Needed: 20,000 a year, one for each monitor arm. It joins the front end of a gas spring to the arm's upper link, and the spring's eye swings on it as the arm is raised.

Datum: the link's middle plane.

- The link's outer faces are 20 mm to each side, with 8.0 mm bores in line.
- Inside, two lugs with the same bore stand from 4.5 to 8.7 mm on each side of the middle.
- The eye is 8 mm thick, centred, with an 8.1 mm bore.
- Spring force: up to 920 N across the pin, never reversed.
- Covers leave 5 mm of room outside each face of the link, within 6 mm of the pin's axis.
- It is fitted from one side, with the spring held compressed, and must not work out. Service staff must be able to remove it.

The bores call for a pin just under 8 mm, and 7.92 slides in by hand. The eye loads its middle and the lugs carry it 6.6 mm out, so the bending is about 460 N × 4.6 mm = 2.1 N m, or 43 MPa. Shear is 9 MPa. The steel, 23MnB4, is hardened for wear under the swinging eye and zinc plated.

A press fit would keep the pin in but make removal hard in a thin casting. Instead it has a head at one end, 11 mm across and 2 high, and a retaining clip at the other. Cold heading forms that head easily.

The full diameter is 40 mm long, the width of the link. Beyond it a 6 mm tip carries a groove, 5 mm across and 0.75 wide, that starts 0.6 mm outside the link's face. The tip ends 3.5 mm out, so head and clip both fit under the covers. The thinner tip also helps the pin find the bores.

CAD program (OpenSCAD, mm):

```openscad
// Spring pin. Its axis is z, with z = 0 under the head, at the link's outer face; the link's middle plane is at z = 20.

$fn = 96;

R = 20; // half the link's width
CLIP_D = 5;
CLIP_GROOVE = 0.75;
PIN_D = 7.92;
PIN_HEAD = [11, 2];
PIN_GROOVE = 2 * R + 0.6;
PIN_TIP = 2 * R + 3.5;

// The solid of revolution about z of a half section (r, z).
module turned(points) {
    rotate_extrude() polygon(points);
}

// The corners of the groove for a retaining clip on a 6 mm shank, from z upward.
function groove(z) = [
    [3, z], [CLIP_D / 2, z], [CLIP_D / 2, z + CLIP_GROOVE], [3, z + CLIP_GROOVE]
];

d = PIN_HEAD[0];
height = PIN_HEAD[1];
r = PIN_D / 2;

turned([
    [0, -height], [d / 2, -height], [d / 2, 0], [r, 0], [r, 2 * R], [3, 2 * R],
    each groove(PIN_GROOVE), [3, PIN_TIP], [0, PIN_TIP]
]);
```
